A robot's dust bin has a port in its rear wall through which the docking station sucks it empty. While the robot cleans, that port must stay shut by itself.

The port is a round hole of 20 mm. Round it, on the outside of the wall, lies a recess 26 mm across and about 1.5 mm deep. A foam ring of 28 mm bore presses on the wall outside the recess, so nothing may stand proud of it.

While cleaning, the bin is under 2.5 kPa of vacuum. When emptied, up to 18 kPa draws outward and the way must open wide enough for crumbs and hair. This happens about once a day for years. Fine dust and some damp. Quantity: 50,000 a year.

Air alone has to open and close the port, so a soft flap on the outside does it with no hinge or spring. The bin's vacuum pulls it onto its seat with 0.0025 × π × 10² = 0.8 N, and the station's suction bends it outward.

It is a plain disc, die-cut from 1 mm EPDM sheet, with no mould to pay for. The 25 mm diameter overlaps the hole by 2.5 mm all round for sealing and leaves 0.5 mm to the edge of the recess, so it does not catch. At 1 mm it lies about 0.5 mm below the wall's face and clear of the foam ring.

A narrow strip along the top edge is glued down, and the rubber beside it acts as the hinge. EPDM bears daily bending and damp. Being round, the disc has no wrong way to be fitted.

The part in build123d (millimetres):

```python
"""Outlet flap."""

from build123d import *

DRAFT = 0.6


def discs(points, d):
    with BuildSketch() as sketch:
        with Locations(*points):
            Circle(d / 2)
    return sketch.sketch


def disc(d, x=0, y=0):
    return discs([(x, y)], d)


def rise(sketch, z0, z1, draft=DRAFT, mode=Mode.ADD, on=Plane.XY):
    """Extrudes a sketch, or a list of them, from z0 to z1, narrowing toward z1."""
    faces = [f if f.normal_at().Z > 0 else -f for s in (sketch if isinstance(sketch, list) else [sketch]) for f in s.faces()]
    solids = extrude(faces, abs(z1 - z0), taper=draft, mode=Mode.PRIVATE).solids()
    add([on.location * Pos(0, 0, z0) * (s if z1 > z0 else s.mirror(Plane.XY)) for s in solids], mode=mode)


def sink(sketch, z0, z1, draft=DRAFT, on=Plane.XY):
    rise(sketch, z0, z1, draft, Mode.SUBTRACT, on)


OUTLET_FLAP = 25.0
FLAP_T = 1.0
outer = disc(OUTLET_FLAP)
inner = None
thickness = FLAP_T

with BuildPart() as ring:
    rise(outer, 0, thickness, 0)
    if inner is not None:
        sink(inner, 0, thickness, 0)

result = ring.part
```
